The low end panel of a driverless vehicle's shell closes the gap under a scanner slot and carries the bumper. Heights are from the floor, widths from the centreline. The panel lies between the side panels' rounded corners, which end at ±245 mm, and its top forms the slot's lower edge at 77 mm. The bumper is held by M5 screws from inside at ±80 and ±220 mm, all at 40.5 mm, and its cable comes through in a 10 mm sleeve at +56 mm, same height. A steel beam 2 mm behind the panel takes any hard blow. At least 15 mm must stay free above the floor. Indoors, seen by customers; 240 a year.

Because the beam takes the blows, this panel only has to close the shell and hold the bumper in place. It can be the same 1.5 mm DC01 sheet as the rest of a welded, painted shell. Under a blow it bends back by 2 mm and then rests on the beam.

It is a flat strip, 490 mm long and 57 mm high, laser-cut and welded at both ends and along the top. Its lower edge is 20 mm above the floor. A flat piece needs no folding, and its ends meet the side panels where their corner radius has run out, so the seams can be ground flush.

The four screw holes are 5.5 mm and the sleeve's hole is 10. All five lie behind the bumper, which is 24 mm high. There is no window for the scanner, as it looks out through the slot above. The bumper would hide only the lower 6.5 mm of a 38 × 22 mm window with its middle 57 mm above the floor, so a hole of 38 × 15.5 mm would stay open, in plain sight, in a panel that should close the shell.

CAD program (build123d, mm):

```python
"""Skirt."""

from build123d import *

SIDE_Y = 275
SKIRT_Z = 20
SKIN, CORNER_R = 1.5, 30
SEAM_Y = SIDE_Y - CORNER_R
SLOT_Z = (77, 128)
BUMPER_Z = 40.5
BUMPER_SCREW_Y, BUMPER_LEAD_Y, BUMPER_LEAD_D = (-220, -80, 80, 220), 56, 10
CLEAR = {3: 3.4, 4: 4.5, 5: 5.5, 6: 6.6, 8: 9, 10: 11, 12: 13.5}
CUT = Mode.SUBTRACT

with BuildPart() as skirt:
    with BuildSketch(Plane.YZ):
        with Locations((0, SKIRT_Z)):
            Rectangle(2 * SEAM_Y, SLOT_Z[0] - SKIRT_Z, align=(Align.CENTER, Align.MIN))
        with Locations(*[(y, BUMPER_Z) for y in BUMPER_SCREW_Y]):
            Circle(CLEAR[5] / 2, mode=CUT)
        with Locations((BUMPER_LEAD_Y, BUMPER_Z)):
            Circle(BUMPER_LEAD_D / 2, mode=CUT)
    extrude(amount=SKIN)

result = skirt.part
```
